- Holds a robot's cable conduit where it enters a casting, at four places. The conduit must be laid in from the side, with its plugs already on.
- A split rubber bush sits round the cables: 28.4 mm outside, with 34 mm flanges that leave 14 mm between them.
- Datum: the conduit's axis. The casting has a flat seat 23.5 mm below it, with two M5 threads 46 mm apart, one each side of the axis. At two places the seat is a rib, 14.5 mm wide on top at the narrower one; at the other two it is a broad bed.
- A cover lies 24 mm above the axis at three places. At the fourth, a foam gasket lies 23.5 mm above it, and there the clamp must also close a slot 46 mm wide.
- The screws' heads may pass through the cover.
- The cables tug as the arm moves; allow 50 N along the axis.
- Four complete clamps a robot, 6,000 a year.

To take the conduit from the side, the clamp has to split along its axis. The axis lies midway between the seat and the top face, so the two halves can be the same piece: 58 x 23.5 x 14 mm. That means one program and 12,000 pieces a year.

Together the halves are 47 mm high. They stand on the seat, clear the covers by 0.5 mm, and lie flush under the foam at the fourth place. At 58 mm long they overlap the 46 mm slot by 6 mm at each end. The 14 mm thickness fits between the bush's flanges, which take the 50 N pull.

The bore is 28 mm for a bush of 28.4. When the metal faces meet, the rubber is squeezed by a set amount, however hard the screws are tightened. Between bore and screw hole 6.25 mm of metal remains.

Each half is milled from 6061-T6 flat bar and drilled from its side with two 5.5 mm holes.

CAD program (FreeCAD, mm):

```python
"""One half of the conduit clamp. The conduit's axis is z, and the half lies on its +y side, with the parting face on y = 0."""

import FreeCAD as App
import Part
from FreeCAD import Vector


def both(size):
    return -size, size


CLEAR = {3: 3.4, 4: 4.5, 5: 5.5, 6: 6.6, 8: 9, 10: 11, 16: 18}
LEAD_IN = 0.5  # chamfer at the mouth of each seat
CONDUIT_BLOCK = (58, 47, 14)
CONDUIT_D = 28
CONDUIT_PITCH = 46


def turned(section):
    """Revolves a half section (r, z) about the z axis."""
    points = [Vector(r, 0, z) for r, z in section]
    face = Part.Face(Part.makePolygon(points + points[:1]))
    return face.revolve(Vector(0, 0, 0), Vector(0, 0, 1), 360)


size = CONDUIT_BLOCK

half = Part.makeBox(size[0], size[1] / 2, size[2], Vector(-size[0] / 2, 0, -size[2] / 2))
half = half.makeFillet(1, [e for e in half.Edges if e.BoundBox.ZLength > size[2] / 2])

# conduit way
r, floor, top = CONDUIT_D / 2, -size[2] / 2 - 0.5, size[2] / 2
half = half.cut(turned([(0, floor), (r, floor), (r, top - LEAD_IN), (r + LEAD_IN, top), (0, top)]))

# screws
for x in both(CONDUIT_PITCH / 2):
    half = half.cut(Part.makeCylinder(CLEAR[5] / 2, size[1] / 2 + 1, Vector(x, 0, 0), Vector(0, 1, 0)))

result = half
Part.show(result)
```
